Paint and a rubber gasket separate a transformer's cover from its tank, so the cover needs a sure metal path to the tank's earth. Design the part that bridges the joint at one of the cover bolts.

From the bolt's axis and the cover's top face: the cover's edge is 29 mm out, the rim's edge 22 mm out, and the rim's underside 18 mm down. Both have 12 mm holes and a bare, unpainted seat round them. The bolt is the same M10 x 35 with nut as at the other places, where a 2 mm washer lies under the head and another under the nut.

It works outdoors, in rain, for decades. Normally it carries no current. A 400 V bar that broke loose onto the cover could send 11.4 kA through it: tell me how long it would last. We need 400 a year.

The joint has to be bridged round its edge, so the part is a U of copper strip: one arm under the bolt's head, the other under the nut. At 2 mm thick the arms replace the two washers, and the same bolt fits. The arms are 18 mm apart inside and have 11 mm holes.

The web's inner face stands 32 mm from the bolt, 3 mm clear of the cover's edge. With an inside radius of 2 mm the bends begin at 30 mm, so they do not ride on that edge.

The strip is 25 mm wide, which gives 50 mm². It is laser-cut, folded twice and tinned, as bare copper would make the steel it touches rust in the rain.

At 11.4 kA this section reaches about 200 °C in half a second. The protection must clear such a fault sooner, or the strip must grow.

CAD program (OpenSCAD, mm):

```openscad
// Earth link.

$fn = 96;

SQUEEZED = 0.8;
GASKET_T = 5;
GASKET_GAP = GASKET_T * SQUEEZED;
WASHER_T = 2;  // M10
CLEAR = 11;    // M10
RIM_Z = 1032;
RIM_T = 6;
RIM_TOP = RIM_Z + RIM_T;
COVER_W = 508;
COVER_T = 8;
COVER_Z = RIM_TOP + GASKET_GAP;
COVER_TOP = COVER_Z + COVER_T;
BOLTS_W = 450;
EARTH_LINK_W = 25;
EARTH_LINK_T = WASHER_T;
EARTH_LINK_Y = (COVER_W - BOLTS_W) / 2 + 2 * EARTH_LINK_T;  // centre line of the upright
EARTH_LINK_GAP = COVER_TOP - RIM_Z;                         // between the two legs
eps = 0.01;

// The space between the legs, grown by thickness, with this inside radius at each bend.
module bend(thickness, radius) {
    offset(r = radius + thickness)
        translate([-EARTH_LINK_W, radius - EARTH_LINK_GAP])
            square([EARTH_LINK_Y - EARTH_LINK_T / 2 - radius + EARTH_LINK_W,
                    EARTH_LINK_GAP - 2 * radius]);
}

// The edge view of the strip, open at the bolted ends.
module strip(thickness, radius) {
    difference() {
        bend(thickness, radius);
        bend(0, radius);
        translate([-3 * EARTH_LINK_W, -2 * EARTH_LINK_GAP])
            square([2.5 * EARTH_LINK_W, 3 * EARTH_LINK_GAP]);
    }
}

difference() {
    rotate([90, 0, 90])
        linear_extrude(EARTH_LINK_W, center = true)
            strip(EARTH_LINK_T, EARTH_LINK_T);
    translate([0, 0, -EARTH_LINK_GAP - EARTH_LINK_T - eps])
        cylinder(d = CLEAR, h = EARTH_LINK_GAP + 2 * EARTH_LINK_T + 2 * eps);
}
```
